Satellite reception and a compass share one puck on top of a drone. The puck has to stand well away from the power leads, on a mast that folds flat.

- Lower end: glued into a hinged socket, 4 mm bore, 18 mm deep, whose floor is 15 mm above the hinge.
- Upper end: glued into the puck's seat, 4 mm bore, 10 mm deep. The puck's underside lies 2 mm above the rod's end.
- The puck's underside must be at least 130 mm above the hinge. Folded, puck and all, the mast may reach 180 mm from it; the puck is 14 mm high.
- Puck and seat weigh about 50 g; allow for 3 g sideways.
- Nothing magnetic near the compass.
- 3,000 a year, outdoors.

The compass rules out ordinary steel, so I look at aluminium. At 3 g the puck pushes sideways with 1.5 N, about 120 mm above the socket's mouth: 180 N mm. On a solid 3.9 mm rod that is 180 / 5.8 = 31 MPa. Aluminium 7075-T6 has a wide margin and won't stay bent after a knock as easily as a softer alloy.

The diameter of 3.9 mm leaves at least 0.05 mm all round for glue in both bores. A length of 129 mm puts the puck's underside 15 + 129 + 2 = 146 mm above the hinge, and its top at 160 mm, inside the folded limit.

Nothing else is needed: no holes, no threads. Drawn 4 mm bar is centreless-ground to 3.9 mm, sawn to length, tumbled to take off the burrs, and anodised.

The model, in CadQuery:

```python
"""Mast rod. z = 0 is its lower end, 15 mm above the hinge; z points up to the puck."""

import cadquery as cq

FIT = 0.05  # ground off all round, to make room for glue
MAST_D = 4
MAST_L = 129

mast = cq.Workplane("XY").circle(MAST_D / 2 - FIT).extrude(MAST_L)

result = mast
```
